In a robot's camera head, this shaft turns a 50-tooth bronze wheel of module 1, cut for a single right-hand start, 32 mm from its own axis. The point nearest the wheel's axis is zero. Two bearings with 6 mm bores span from 21.5 to 27.5 mm on either side and must take thrust both ways through M6 × 0.75 nuts, 3 mm thick, on their outer faces. The shaft is put in through a bearing's 19 mm seat. At one end a belt pulley with a 5 mm bore sits around 36 mm, its set screw at 44 mm. It must hold the head still without power. It runs at up to 500 rpm in grease; if the head is forced, 245 N acts along it. Make 300 a year.

The centre distance leaves a 14 mm pitch diameter beside the wheel's 50 mm. One start of module 1 then climbs at 4.1 degrees, shallow enough for greased friction to hold the head.

It is turned from C45 in one piece, with the thread cut in the same collet as the nut threads, so they run true to each other. The flanks are hardened and polished, because a rough worm would file the bronze.

The thread is 16 mm over its tips and passes the 19 mm seat. It fades out within 12 mm each side into 10 mm necks. These stop at 21.2 mm, 0.3 mm short of the bearings, so the nuts alone set the end play. The 6 mm ends run to 31.5 mm. One continues at 5 mm to 47.5 mm, with a 0.5 mm deep flat for the pulley's screw.

CAD program (build123d, mm):

```python
"""Worm. One right-hand start."""

import math
from build123d import *

WORM_FLANGE = (22, 1.5)
MODULE = 1
WORM_D = 14
WORM_L = 24
LEAD = math.pi * MODULE
EAR_OUT = 26
WORM_NECK, WORM_SPAN, WORM_FLAT = 10, EAR_OUT + WORM_FLANGE[1], 39.5
WORM_END = WORM_SPAN + 4


def block(length, width, low, high, places=(Pos(),), r=0, mode=Mode.ADD):
    """A block between two heights, with upright corners of radius r."""
    with BuildSketch(mode=Mode.PRIVATE) as plan:
        RectangleRounded(length, width, r) if r else Rectangle(length, width)
    extrude([(p * Pos(0, 0, low) * plan.sketch).face() for p in places], amount=high - low, mode=mode)


def turned(profile, mode=Mode.ADD):
    """A body revolved about z from its (diameter, z) corners."""
    with BuildSketch(Plane.XZ, mode=Mode.PRIVATE) as half:
        Polygon(*[(d / 2, z) for d, z in profile], align=None)
    revolve(half.sketch, Axis.Z, mode=mode)


WORM_TIP, WORM_ROOT = WORM_D + 2 * MODULE, WORM_D - 2.5 * MODULE
WORM_GAP = LEAD / 2 - 2.5 * MODULE * math.tan(math.radians(20))  # at the root
WORM_HALF = [(WORM_TIP, WORM_L / 2 - 3), (WORM_NECK, WORM_L / 2), (WORM_NECK, WORM_SPAN - 6.3), (6, WORM_SPAN - 6.3), (6, WORM_END - 0.5), (5, WORM_END)]
WORM_OUTSIDE = [*[(d, -z) for d, z in reversed(WORM_HALF)], *WORM_HALF, (5, 47.1), (4.2, 47.5)]

start, flank = -4.5 * LEAD, 2.5 * MODULE * math.tan(math.radians(20))
with BuildPart() as gap:
    with BuildLine() as path:
        Helix(LEAD, LEAD, WORM_D / 2, center=(0, 0, start))
    with BuildSketch(Plane.XZ):
        root, top = WORM_ROOT / 2, WORM_ROOT / 2 + 2.5 * MODULE
        Polygon((root, start - WORM_GAP / 2), (top, start - WORM_GAP / 2 - flank), (top, start + WORM_GAP / 2 + flank), (root, start + WORM_GAP / 2), align=None)
    sweep(path=path.line, is_frenet=True)
with BuildPart() as worm:
    turned([(0, -WORM_END), *WORM_OUTSIDE, (0, 47.5)])
    for k in range(9):
        with Locations((0, 0, k * LEAD)):
            add(gap.part, mode=Mode.SUBTRACT)
    block(2, 8, WORM_FLAT, 48, [Pos(3, 0)], mode=Mode.SUBTRACT)  # flat for the pulley's set screw

result = worm.part
```
